At the back of a robot, the cover of the torso and the cover of the base meet in a level seam. A part fixed to the frame must hold both edges in line.
- Datum: the underside of a deck plate; z up, y to the back. The seam is 5 mm below it and 1 mm wide.
- The covers are 3 mm thick. At the seam their outside is a half oval, 252 mm to each side and 260 to the back.
- The deck's edge stands 14 mm inside that outline. It has M4 threads at about x ±60, y 229 and x ±160, y 175.
- Each cover is held here by two M4 screws from outside at x ±150: the torso's 9 mm above the datum, the base's 15 below.
- Either cover comes off without the other. Visitors may lean on the seam. 100 a year.

Formed covers have edges that wander, so they need a backing all along the seam, not just at the screws. I run a band 2.5 mm thick behind both edges, from 21 mm below the datum to 15 above, following the covers' inside with 0.2 mm of air. A hand that leans on the seam presses both edges against it.

So thin a band would bend by itself. A web 8 mm high stiffens it and widens at the back to a crescent, which lies flat under the deck and takes its four screws from below.

The web alone does not hold the band's two ends. Past the crescent each runs on for some 140 mm to the side, and with nothing behind it, about 35 N at its tip would bend it 8 mm inward, where it meets the deck's edge. So each end has a block on top of the web, 20 mm long, 5 high and 7.5 deep, which faces the deck's edge with some 0.7 mm of air. About 3 N closes that, and from there the deck holds the end.

For the covers there are four bosses, 11 mm across and 7.5 deep, with heat-set M4 inserts. Each cover has its own pair, so one comes off while the other stays.

The band follows a surface curved in two directions. Sintered PA12 makes it without a tool, in one piece with web, blocks and bosses.

The part in build123d (millimetres):

```python
"""Torso rear rib. Stays on the deck; the backs of torso and base are each screwed to it from outside.

Drawn in place: z counts from the floor, and the deck's underside, the brief's datum, is at z = 355 (MID_Z).
"""

from functools import cache
from math import acos, copysign, cos, pi, radians, sin, sqrt
from build123d import *

WALL = 3
SEAM = 1
BOND = 0.2
FIT = 0.1  # between a cover and the boss that it is screwed to
WAIST_Z = 350
TRUNK = [  # height, half width, depth in front, depth behind, fullness of front and back
    (20, 250, 240, 272, 2.3), (180, 254, 240, 271, 2.4), (350, 252, 236, 260, 2.4), (450, 249, 226, 249, 2.8),
    (570, 244, 206, 229, 3.5), (750, 235, 181, 202, 3.7), (900, 220, 162, 180, 3.6), (985, 203, 149, 165, 3.2),
    (1050, 182, 134, 149, 2.6), (1150, 133, 98, 114, 2.1)]
WAIST_LAP = (334, 370)
LAP_T = 2.5
LAP_WEB = (3, 10)
END_BLOCK = (20, 5, 7.5)  # between each end of the band and the deck's edge: length, height, depth
BACK_SCREWS, COVER_BOSS = [(150, 364), (150, 340), (100, 148)], (11, 7.5)  # x and height: the torso's foot, the base's top, the skirt
RIB = 8
RIB_WIDE = 40
RIB_HOLE = 5
CHASSIS_Z = 155
MID_Z = 355
RIB_ARCS = {CHASSIS_Z: (45, 34, 12), MID_Z: (58, 45, 15)}  # of the ribs under a plate: half their arc, and their screws, in degrees
HUNG = (Align.CENTER, Align.CENTER, Align.MAX)


def within(frames, places):
    return [frame * place for frame in frames for place in places]


def lifted(places, by):
    return within(places, [Pos(0, 0, by)])


def holes(spots, d):
    """Round holes in the sketch at hand."""
    with Locations(*spots):
        Circle(d / 2, mode=Mode.SUBTRACT)


def sink(places, d, depth, above=0):
    """Holes in the part at hand, from each place inward."""
    with Locations(*(place * Pos(0, 0, above) for place in places)):
        Cylinder(d / 2, depth + above, align=HUNG, mode=Mode.SUBTRACT)


def eased(rows, at):
    """The values at `at` on smooth curves through the rows, whose first column rises."""
    k = max(0, min(len(rows) - 2, sum(row[0] <= at for row in rows) - 1))
    before, a, b, after = rows[max(k - 1, 0)], rows[k], rows[k + 1], rows[min(k + 2, len(rows) - 1)]
    step = b[0] - a[0]
    t = (at - a[0]) / step
    return [(1 + 2 * t) * (1 - t) ** 2 * a[i] + t * t * (3 - 2 * t) * b[i]
            + step * t * (1 - t) * ((1 - t) * (b[i] - before[i]) / (b[0] - before[0]) - t * (after[i] - a[i]) / (after[0] - a[0]))
            for i in range(1, len(a))]


def outward(surface, u, v, step=1e-3):
    """Unit normal of a surface that is given as a function of two parameters."""
    return (surface(u + step, v) - surface(u - step, v)).cross(surface(u, v + step) - surface(u, v - step)).normalized()


def hoop(points):
    return Wire([Edge.make_spline(points, periodic=True, parameters=list(range(len(points) + 1)))])


def trunk_point(turn, z):
    half, front, back, full = eased(TRUNK, z)
    deep = (back + front) / 2 + (back - front) / 2 * sin(turn)
    return Vector(half * cos(turn), copysign(deep * sqrt(1 - abs(cos(turn)) ** full), sin(turn)), z)


def trunk_level(turn, z, inset):
    """The point at that height which lies `inset` under the skin of base and torso."""
    normal = outward(trunk_point, turn, z)
    return trunk_point(turn, z) - Vector(normal.X, normal.Y, 0) * (inset / (1 - normal.Z ** 2))


def trunk_hoop(z, inset, count=48):
    return hoop([trunk_level(pi / 2 + 2 * pi * k / count, z, inset) for k in range(count)])


@cache
def trunk(inset, levels=24):
    low, high = TRUNK[0][0], TRUNK[-1][0]
    return Solid.make_loft([trunk_hoop(low + (high - low) * k / (levels - 1), inset) for k in range(levels)])


def slab(x=(-600, 600), y=(-600, 600), z=(-600, 1600)):
    """A box between these bounds; the band is trimmed to it."""
    return Solid.make_box(x[1] - x[0], y[1] - y[0], z[1] - z[0], Plane((x[0], y[0], z[0])))


def half(side, **bounds):
    """All that lies in front of the side seam (-1) or behind it (1)."""
    return slab(y=sorted((side * SEAM / 2, side * 600)), **bounds)


def seat(surface, u, v, lift=0):
    """A place on a sculpted surface, its z pointing out."""
    normal = outward(surface, u, v)
    return Plane(surface(u, v) + normal * lift, Vector(0, 0, 1).cross(normal), normal).location


def back_seat(x, z, lift=0):
    return seat(trunk_point, acos(x / eased(TRUNK, z)[0]), z, lift)


TORSO_SEATS, BASE_SEATS, SKIRT_SEATS = ([back_seat(side * x, z) for side in (1, -1)] for x, z in BACK_SCREWS)


def rib_point(side, bearing, z, inset):
    """In plan, at a bearing from the middle of the front or back: `inset` under the skin over the rib's whole height."""
    point = min((trunk_level(radians(side * 90 + bearing), level, inset) for level in (z, z + RIB)), key=lambda p: p.X ** 2 + p.Y ** 2)
    return point.X, point.Y


def rib_screws(side, z):
    _, outer, inner = RIB_ARCS[z]
    return [tuple(round(v) for v in rib_point(side, bearing, z - RIB, RIB_WIDE * 0.65)) for bearing in (-outer, -inner, inner, outer)]


def rib(side, plate_z, inset=WALL + BOND):
    """A crescent inside a cover, screwed from below against a frame plate."""
    z, span = plate_z - RIB, RIB_ARCS[plate_z][0]
    with BuildPart() as crescent:
        with BuildSketch(Plane.XY.offset(z)):
            with BuildLine():
                edge = Spline([rib_point(side, span * k / 10, z, inset) for k in range(-10, 11)])
                inner = ThreePointArc(*[rib_point(side, span * k, z, RIB_WIDE + 4 * abs(k)) for k in (-1, 0, 1)])
                Line(edge @ 0, inner @ 0)
                Line(edge @ 1, inner @ 1)
            make_face()
            holes(rib_screws(side, plate_z), RIB_HOLE)
        extrude(amount=RIB)
    return crescent.part


def insert_bosses(seats):
    """On the part at hand, behind a cover's screws, for M4 heat-set inserts."""
    with Locations(*lifted(seats, -WALL - FIT)):
        Cylinder(COVER_BOSS[0] / 2, COVER_BOSS[1], align=HUNG)
    sink(seats, 5, WALL + FIT + COVER_BOSS[1])


def waist_rib(side, ledge=False):
    """Its band lies behind the seam between base and torso, and backs both edges."""
    with BuildPart() as band:
        add(trunk(WALL + BOND).intersect(half(side, z=WAIST_LAP)))
        if ledge:
            add(trunk(WALL / 2).intersect(half(side, z=(WAIST_Z - SEAM / 2 + 0.05, WAIST_Z + SEAM / 2 - 0.05))))
        add(trunk(WALL + BOND + LAP_T), mode=Mode.SUBTRACT)
        add(trunk(WALL + LAP_T / 2).intersect(half(side, z=(MID_Z - RIB, MID_Z))))
        add(trunk(WALL + BOND + LAP_T + LAP_WEB[1]), mode=Mode.SUBTRACT)
        add(rib(side, MID_Z, WALL + BOND + LAP_T + LAP_WEB[1] / 2))
    return band.part


with BuildPart() as crescent:
    add(waist_rib(1))
    inside = eased(TRUNK, MID_Z)[0] - WALL - BOND - LAP_T  # x of the band's inner face at its ends
    for side in (1, -1):  # the blocks reach into band and web, so that all is one piece
        add(slab(x=sorted((side * (inside - END_BLOCK[2]), side * (inside + LAP_T / 2))),
                 y=(SEAM / 2, SEAM / 2 + END_BLOCK[0]), z=(MID_Z - 1, MID_Z + END_BLOCK[1])))
    insert_bosses(TORSO_SEATS + BASE_SEATS)

result = crescent.part
```
